In the engine bay of a sprayer robot, a short crosspiece supports a shelf with the suction filter and the pressure regulator.

Measured from the inner face of the bay's front left post, inward, and from the ground:
- the post is 40 mm deep, fore and aft
- a second post, 40 x 40 mm, comes down from the roof; its far side is 185 mm inward, and it ends at 684 mm height
- the shelf's underside is at 684 mm too; it covers 12 to 142 mm inward and reaches 230 mm behind the crosspiece's middle, held nowhere else
- shelf, filter and regulator, full, weigh 5.7 kg, with their centre about 130 mm behind the middle; allow jolts of 3 g
- hoses pass below, so keep it within 50 mm of height

One per machine, 150 a year, in damp and oily air.

Because the shelf reaches out to one side, this crosspiece is twisted more than bent: 5.7 x 9.81 x 3 x 0.13 = 22 Nm. A closed section is the right answer to twist. In square tube of 40 x 40 x 3 mm the shear is 22,000 / (2 x 37² x 3) = 2.7 MPa, so it barely moves. An angle or flat bar would let the shelf nod.

The 40 mm size is chosen for the joints. It matches the depth of the one post and the section of the other, so faces lie flush for welding and the shelf gets a level seat.

It is a piece of S235 tube sawn square to 185 mm, with no holes. One end butts on the outer post; the inner post stands on top of the other end, which closes the frame round the shelf.

Left open, that other end would let in the damp air, which would rust the tube's bare inside. So a plastic plug for 40 x 40 x 3 mm tube closes it, pressed in after painting; the weld above it is dressed flush, so that the plug's head seats. At the outer post the weld runs all round, and seals that end.

The part in build123d (millimetres):

```python
"""Mid rail. The origin is the tube's middle; z runs inward along it from the outer post, x points forward and y up."""

from build123d import *

SIDES = (-1, 1)
LEFT = (-1, 0, 0)
TUBE, TUBE_WALL, TUBE_R = 40, 3, 4
DECK_X = 525
POST_W = 30
INNER_POST_X = -330
CUT = Mode.SUBTRACT


def bores(starts, way, d, length):
    add([Solid.make_cylinder(d / 2, length, Plane(p, z_dir=way)) for p in starts], mode=CUT)


SQUARE = (TUBE, TUBE, TUBE_WALL, TUBE_R)
POST_IN = DECK_X - POST_W


def tube_section(size, plane=Plane.XY):
    w, h, wall, r = size
    with BuildSketch(plane) as section:
        RectangleRounded(w, h, r)
        RectangleRounded(w - 2 * wall, h - 2 * wall, r - wall, mode=CUT)
    return section.sketch


length = POST_IN + INNER_POST_X + TUBE / 2  # the inner end takes a plastic plug, pressed in after painting
size = SQUARE
mitred = False
through = ()
one_wall = ()

w = size[0]
with BuildPart() as bar:
    extrude(tube_section(size), length / 2, both=True)
    for s in SIDES if mitred else ():
        split(bisect_by=Plane((0, 0, s * (length - w) / 2), z_dir=(1, 0, -s)))
    for holes, depth in ((through, w), (one_wall, w / 2)):
        for z, d in holes:
            bores([(w / 2, 0, z)], LEFT, d, depth)

result = bar.part
```
